A small spray head at the end of a robot arm has a folded cover that is open at both ends; this part closes the upper one. The cover's section is 124 mm wide and rises 115 mm from the mounting face, with its two far corners bevelled by 16 mm and every bend rounded to 5 mm outside. Its sheet is 2 mm thick. An indicator lamp with an M18 thread sits on the centreline, 55 mm from the mounting face. Paint mist settles on everything and is wiped off, and each gram counts against the arm's 6 kg. The order is for 120 a year.

Mass and mist decide this lid. Aluminium sheet of 2 mm weighs 124 x 115 x 2 x 2.7e-6 = 0.08 kg at most, a third of what steel would. It matches the cover's thickness, so both edges melt evenly when they are welded, and 5052 welds well.

The outline repeats the cover's outer section, including the two bevels and the 5 mm roundings at their corners. The lid then lies on the cover's end with its rim flush and leaves no ledge for paint to build up on. A lid set inside the cover would need a closer fit and leave a groove.

The lamp gets one 18.3 mm hole, 55 mm up. Laser cutting makes outline and hole together, and the part stays flat.

The model, in CadQuery:

```python
"""Head top."""

import cadquery as cq

HEAD_W, HEAD_D, HEAD_BEVEL, HEAD_SHEET = 124, 115, 16, 2

HEAD_LINE = [
    (HEAD_W / 2, 0),
    (HEAD_W / 2, HEAD_D - HEAD_BEVEL),
    (HEAD_W / 2 - HEAD_BEVEL, HEAD_D),
    (HEAD_BEVEL - HEAD_W / 2, HEAD_D),
    (-HEAD_W / 2, HEAD_D - HEAD_BEVEL),
    (-HEAD_W / 2, 0),
]
LAMP_Z = 55

lid = (
    cq.Workplane("XY")
    .polyline(HEAD_LINE)
    .close()
    .extrude(HEAD_SHEET / 2, both=True)
    .edges("|Z and (not <Y)")
    .fillet(5)
    .faces(">Z")
    .workplane(origin=(0, LAMP_Z, 0))
    .hole(18.3)
)

result = lid
```
